One housing a year carries a small outdoor crane's slewing spindle. With its seat and the spindle's axis as datum, a 6005 bearing sits 6 to 18 mm up; its twin, 65 mm higher, sits in a lid with a 66 mm spigot and four M5 screws on an 82 mm circle, at 81 mm. A worm wheel 63 mm across its teeth turns between them. Its worm, 25 mm across, lies 41 mm ahead and 51 mm up, in a 6201 bearing at the motor's end and a 6001 at the other; the wheel goes in first. The motor has a 32 mm pilot and four M4 screws on 52 mm. Four M8 screws and two 6 mm dowels, at ±34 mm, hold the seat. The spindle's foot meets a slip ring's rotor in an opening in the floor, which also leaves free a 5.5 mm drain in the seat, 16 mm ahead. An M8 stop post stands 38 mm left and 58 ahead; M3 screws hold a sensor at the rear, 32 and 42 right and 65 up. A snag tips the spindle with 240 N m.

The tipping moment puts 240 / 0.065 = 3.7 kN on each bearing, so bearing seat, worm bore and screw threads belong in one solid block. It is milled from 6061-T6 bar, 96 × 116 × 81 mm, and anodised with masked seats.

The room for the wheel is 66 mm wide, which leaves 15 mm of wall at the sides. The front reaches 68 mm ahead, so 11 mm of wall stays outside the worm's bearing.

As the worm enters after the wheel, its bore opens at the motor's side and steps down from 32 to 29 to 28 mm. Each bearing is then pressed only into its own seat. An 8 mm threaded hole at the far end lets in a drift to push the worm out. The hole is narrower than the 6001's 12 mm bore, so the drift misses that bearing. Nor can the bearing follow the worm out, as the wheel's teeth reach 4.5 mm into its path; once lid, spindle and wheel are out, a blind-hole puller draws it from the motor's side. Grease fed in here would stop at the bearing's seals; the wheel's room is packed before the lid goes on. The worm's bore is cut before the wheel's room, so the tool does not break through halfway.

The M8 threads are 18 mm deep; each screw sees about 2.5 kN at worst.

The part in build123d (millimetres):

```python
"""Slew housing. Packed with grease; its bearings are sealed (2RS), and lid and motor are bedded in sealant. The worm's bore steps down, so that each bearing
is pressed only into its own seat; a plugged hole at the far end lets a drift in at the worm's end."""

from math import cos, radians, sin
from build123d import *

SEAT_FIT = 0.02  # bearing seats are N7
LEAD_IN = 0.8
STOP_POST_AT = (-38, -58)
SENSOR_X = 37
SENSOR_SCREWS = (5, 65)
HOUSING, HOUSING_H, HOUSING_FRONT, HOUSING_SCREW, GEAR_ROOM = 96, 81, 68, 34, 66
WORM_Y = -41
WORM_Z = 51
SLEW_BEARING, SMALL_BEARING, WORM_BEARING = (25, 47, 12), (12, 28, 8), (12, 32, 10)  # 6005, 6001 and 6201
LOWER_SEAT = 6
WORM_SEAT = 30
CABLE_WAY = 38
WORM_BORE, WORM_FLOAT, DOWEL, DOWEL_X = 29, 0.2, (6, 16), 34
HOUSING_THREADS, STOP_THREAD = {8: 18, 5: 9.5, 4: 10, 3: 9}, 12  # depth by size
LID_PCD = 82
MOTOR_PCD = 52
UP = (0, 0, 1)
DOWN = (0, 0, -1)
RIGHT = (1, 0, 0)
IN = (0, 1, 0)
BOTH = (-1, 1)


def at(origin, z=UP, x=None):
    """A place with its z and x axes given."""
    return (Plane(origin, z_dir=z) if x is None else Plane(origin, x_dir=x, z_dir=z)).location


def circle_of(pcd, count, first=0):
    return [(pcd / 2 * cos(radians(first + 360 * k / count)), pcd / 2 * sin(radians(first + 360 * k / count))) for k in range(count)]


def corners(x, y):
    return [(i * x, j * y) for i in BOTH for j in BOTH]


def drill(point, way, d, depth):
    """A hole in the part under construction, from a point on the face that looks along way."""
    with Locations(at(point, way)):
        Cylinder(d / 2, depth, align=(Align.CENTER, Align.CENTER, Align.MAX), mode=Mode.SUBTRACT)


def outline(points, radius=0):
    """A face through the points, with rounded corners."""
    with BuildSketch() as sketch:
        Polygon(*points, align=None)
        if radius:
            fillet(sketch.vertices(), radius)
    face = sketch.sketch.face()
    return face if face.normal_at().Z > 0 else -face


def span(x0, x1, y0, y1):
    return [(x0, y0), (x1, y0), (x1, y1), (x0, y1)]


def mirrored(xs):
    return [side * x for x in xs for side in BOTH]


def lead_in(point, way, d, size=LEAD_IN):
    """A chamfer at the mouth of a bore in the part under construction."""
    with Locations(at(point, way)):
        Cone(d / 2, d / 2 + size, size, align=(Align.CENTER, Align.CENTER, Align.MAX), mode=Mode.SUBTRACT)


HALF_HOUSING = HOUSING / 2
DOWELS, FAR_SEAT = [(x, 0) for x in mirrored([DOWEL_X])], WORM_SEAT + WORM_FLOAT


def motor_screws():
    return circle_of(MOTOR_PCD, 4, 45)


def sensor_screws():
    return [(SENSOR_X + x, HALF_HOUSING, SENSOR_SCREWS[1]) for x in mirrored(SENSOR_SCREWS[:1])]


mouth, room_floor = (HALF_HOUSING, WORM_Y, WORM_Z), LOWER_SEAT + SLEW_BEARING[2]
with BuildPart() as part:
    extrude(outline(span(-HALF_HOUSING, HALF_HOUSING, -HOUSING_FRONT, HALF_HOUSING)), amount=HOUSING_H)
    for d, floor in ((GEAR_ROOM, room_floor), (SLEW_BEARING[1] - SEAT_FIT, LOWER_SEAT), (CABLE_WAY, 0)):
        drill((0, 0, HOUSING_H), UP, d, HOUSING_H - floor)
    for d, floor in ((WORM_BEARING[1] - SEAT_FIT, WORM_SEAT), (WORM_BORE, -FAR_SEAT), (SMALL_BEARING[1] - SEAT_FIT, -FAR_SEAT - SMALL_BEARING[2]), (20, -FAR_SEAT - SMALL_BEARING[2] - 3), (8, -HALF_HOUSING)):
        drill(mouth, RIGHT, d, HALF_HOUSING - floor)
    lead_in((0, 0, HOUSING_H), UP, GEAR_ROOM)
    lead_in((0, 0, room_floor), UP, SLEW_BEARING[1] - SEAT_FIT)
    lead_in(mouth, RIGHT, WORM_BEARING[1] - SEAT_FIT)
    lead_in((-FAR_SEAT, WORM_Y, WORM_Z), RIGHT, SMALL_BEARING[1] - SEAT_FIT, LEAD_IN / 2)
    for x, y in corners(HOUSING_SCREW, HOUSING_SCREW):
        drill((x, y, 0), DOWN, 8, HOUSING_THREADS[8])
    for x, y in DOWELS:
        drill((x, y, 0), DOWN, DOWEL[0], DOWEL[1] / 2 + 1)
    for x, y in circle_of(LID_PCD, 4):
        drill((x, y, HOUSING_H), UP, 5, HOUSING_THREADS[5])
    drill((*STOP_POST_AT, HOUSING_H), UP, 8, STOP_THREAD)
    for y, z in motor_screws():
        drill((HALF_HOUSING, WORM_Y + y, WORM_Z + z), RIGHT, 4, HOUSING_THREADS[4])
    for point in sensor_screws():
        drill(point, IN, 3, HOUSING_THREADS[3])

result = part.part
```
